Eight ducts open at the joint between two metal slices of a valve terminal, and this seal keeps them apart at 10 bar. The closed gap is 2.4 mm; a polyamide plate 1.8 mm thick lies in its middle and carries the seal. From the port end (x) and the feet (z), the duct walls' centre lines span: supply x 34-56, z 20-52; exhausts x 17-66, z 3-56 and x 63-107, z 6-52; outputs x 34-46, z 37-62 and x 34-63, z 13-62; pilots x 9-37, z 46-62 and x 63-93, z 52-62; wiring x 73-139, z 6-62. Neighbouring ducts share walls. Metal collars 5 mm thick at (9.5, 32.5), (133.5, 32.5) and (124, 58.5) must hold plate and seal until the joint closes. The air may carry mineral oil, at -5 to +50 °C. Yearly need: 30,000.

Oiled air rules out rubbers that swell in mineral oil, such as EPDM, so the seal is nitrile. It is pressed and cured onto the plate as one connected network, since the ducts share walls and loose rings would have to lie side by side.

Each face has a bead 1.4 mm wide and 1 mm high with a rounded crown, on a 0.85 mm web of the plate. Free, the two beads and web measure 2.85 mm. The 2.4 mm gap takes 0.45 mm out of that, or 22.5% of each bead.

Thirty-seven keys, 1.1 mm thick, pass through the web and tie the two faces together, so the bead cannot peel off. Three rings with a 4.6 mm bore grip the 5 mm collars and hold the plate in place before the joint is closed.

The part in CadQuery (millimetres):

```python
"""Seal bead: x from the port end, y up from the feet (the brief's z), z across the joint from the middle of the plate."""

import math
import cadquery as cq

HEIGHT = 65
MID_Z = HEIGHT / 2
VALVE_X = 50
PINS = [(9.5, MID_Z), (133.5, MID_Z), (124, 58.5)]
BEND_R = 2.5
X_PORT, X_FRONT, X_NECK, X_BOWL, X_MID, X_STEP, X_TUNNEL, X_PILOT, X_SUMP, X_REAR = 17, 34.2, 37.3, 56, 63, 66.3, 73, 92.5, 106.7, 138.7
Z_LOW, Z_RAIL, Z_SWEEP, Z_BOWL, Z_SUMP, Z_ARCH, Z_ROOF, Z_PILOT, Z_TOP = 3.1, 5.7, 13, 20, 23.3, 46.3, 52, 58.3, 62.3
X_TAB = (46.3, 53.7)
NOSE = [(8.8, Z_ARCH), (8.8, 51.7), (12.7, 55.2), (12.7, Z_TOP, 3.5)]
ARCH = [(X_PORT, Z_ARCH), (21.5, 53.5, 9), (X_NECK, 55.5)]
JOG = [(X_NECK, 47.5), (X_FRONT, 45.5)]
SHOULDER = [(X_TAB[0], Z_ROOF), (44.5, 50), (44.5, 42.5), (38.5, 36.5), (X_FRONT, 36.5)]
BOWL = [(X_FRONT, 26), (38.3, 26), (44.3, Z_BOWL, 5), (X_BOWL, Z_BOWL, 6), (X_BOWL, 50), (X_TAB[1], Z_ROOF)]
SWEEP = [(X_MID, 20, 9), (56, Z_SWEEP, 9), (X_FRONT, Z_SWEEP)]
SPUR = (X_STEP, 14.5)
SUMP = [(X_TUNNEL, Z_ROOF), (X_TUNNEL, 28.5, 4), (78, Z_SUMP, 4), (X_SUMP, Z_SUMP), (X_SUMP, Z_RAIL)]
RAMP = [(81, Z_PILOT), (83.5, Z_TOP)]
PILOT_END = [(X_PILOT, Z_TOP), (X_PILOT, Z_ROOF)]
TAIL = [(128.6, Z_TOP), (128.6, 52.6, 6), (X_REAR, 52.6), (X_REAR, 13), (129.3, 13, 4.7), (129.3, Z_RAIL)]
SUPPLY_1 = [*SHOULDER, *BOWL]
OUTPUT_2 = [(X_NECK, Z_TOP), (X_TAB[0], Z_TOP), *SHOULDER, *JOG[::-1]]
EXHAUST_3 = [(X_PORT, Z_LOW), *ARCH, *JOG, *SWEEP[:0:-1], (62, 19), SPUR, (X_STEP, Z_LOW)]
OUTPUT_4 = [*SWEEP, *BOWL, (X_TAB[1], Z_TOP), (X_MID, Z_TOP)]
EXHAUST_5 = [(X_MID, Z_ROOF), *SUMP, (X_STEP, Z_RAIL), SPUR, (X_MID, 18)]
PILOT_12 = [*NOSE, (X_NECK, Z_TOP), *ARCH[::-1]]
PILOT_14 = [(X_MID, Z_ROOF), (X_MID, Z_PILOT), *RAMP, *PILOT_END]
WIRING = [*TAIL, *SUMP[::-1], *PILOT_END[::-1]]
GALLERIES = [SUPPLY_1, EXHAUST_3, EXHAUST_5]
CELLS = [*GALLERIES, OUTPUT_2, OUTPUT_4, PILOT_12, PILOT_14, WIRING]
RIM = [*NOSE, (X_TAB[0], Z_TOP), (X_TAB[0], Z_ROOF, 1.5), (X_TAB[1], Z_ROOF, 1.5), (X_TAB[1], Z_TOP), (X_MID, Z_TOP), (X_MID, Z_PILOT, 1.2),
       *RAMP, *TAIL, (X_STEP, Z_RAIL, 1), (X_STEP, Z_LOW, 1.5), (X_PORT, Z_LOW), (X_PORT, Z_ARCH, 1.5)]
PLATE_T = 1.8
BEAD_W = 1.4
BEAD_H = 1
BEAD_R = 0.5
BEAD_WEB = 0.85
BEAD_KEY_D = 1.1
GRIP_D, GRIP_BORE = 6.6, 4.6  # rubber rings in the rear half of the plate grip the metal collars
LUG_KEYS = [(X_FRONT, 21, 180), (26, Z_LOW, 90), (46.5, Z_LOW, 90), (X_MID, 22, 0), (72, Z_RAIL, 90), (92.5, Z_RAIL, 90), (81, Z_SUMP, -90)]
KEYS = [*LUG_KEYS, (X_PORT, 42, 180), (X_PORT, 19.5, 180), (X_FRONT, 43.5, 180), (41.5, 39.5, -45), (54.6, 21.9, 135), (X_BOWL, 43.5, 180), (39.8, 24.5, 45),
        (41.8, Z_TOP, -90), (VALVE_X, Z_ROOF, 90), (58.4, Z_TOP, -90), (X_MID, 42.5, 0), (102.5, Z_SUMP, -90), (X_TUNNEL, 40.5, 0)]  # x, y; the third value is not used here
PLAIN_KEYS = [*[(x, Z_TOP) for x in (18, 30, 87, 107, 119)], *[(X_REAR, z) for z in (18, 28, 40)], (NOSE[0][0], 49.5), (28, 54.3), (X_PORT, 29),
              (47, Z_SWEEP), (60, Z_LOW), (72, Z_PILOT), (82, Z_ROOF), (TAIL[0][0], 59), (122, Z_RAIL)]  # more keys: x, y
FEED_TABS, FEED_TAB_D = [(15.4, 12.7), (63.2, 15.5), (94, 60.7), (108.2, 7.2), (137.1, 49.5)], 2.6


def outline(corners, inset, radius=BEND_R):
    """A polygon with round corners, set in from its lines."""
    points = [cq.Vector(c[0], c[1], 0) for c in corners]
    path = cq.Workplane("XY", origin=(0, 0, BEAD_WEB / 2))
    for i, (corner, point) in enumerate(zip(corners, points)):
        r = (*corner, radius)[2]
        back = (points[i - 1] - point).normalized()
        ahead = (points[(i + 1) % len(points)] - point).normalized()
        half = back.getAngle(ahead) / 2
        start = point + back * (r / math.tan(half))
        middle = point + (back + ahead).normalized() * (r / math.sin(half) - r)
        end = point + ahead * (r / math.tan(half))
        path = path.lineTo(start.x, start.y) if i else path.moveTo(start.x, start.y)
        path = path.threePointArc((middle.x, middle.y), (end.x, end.y))
    return path.close().offset2D(-inset)


def make_seal_bead():
    """One network on each face of the plate, joined through its key holes."""
    bead = outline(RIM, -BEAD_W / 2).extrude(BEAD_H)
    for cell in CELLS:
        bead = bead.cut(outline(cell, BEAD_W / 2).extrude(BEAD_H))
    bead = bead.faces(">Z").edges().fillet(BEAD_R)
    bead = bead.union(bead.mirror("XY"))

    keys = cq.Workplane("XY").pushPoints([key[:2] for key in KEYS + PLAIN_KEYS]).cylinder(BEAD_WEB, BEAD_KEY_D / 2)
    tabs = cq.Workplane("XY").pushPoints(FEED_TABS).cylinder(PLATE_T, FEED_TAB_D / 2)

    # grip rings, each fed from the nearest bead
    grips = cq.Workplane("XY").pushPoints(PINS).circle(GRIP_D / 2).extrude(-PLATE_T / 2)
    for (x, z), bead_x in zip(PINS, (X_PORT, X_REAR)):
        feed = cq.Workplane("XY").box(bead_x - BEAD_R - x, BEAD_W, PLATE_T / 2, centered=(False, True, False))
        grips = grips.union(feed.translate((x, z, -PLATE_T / 2)))
    grips = grips.cut(cq.Workplane("XY").pushPoints(PINS).circle(GRIP_BORE / 2).extrude(-PLATE_T / 2))

    return bead.union(keys).union(tabs).union(grips)


result = make_seal_bead()
```
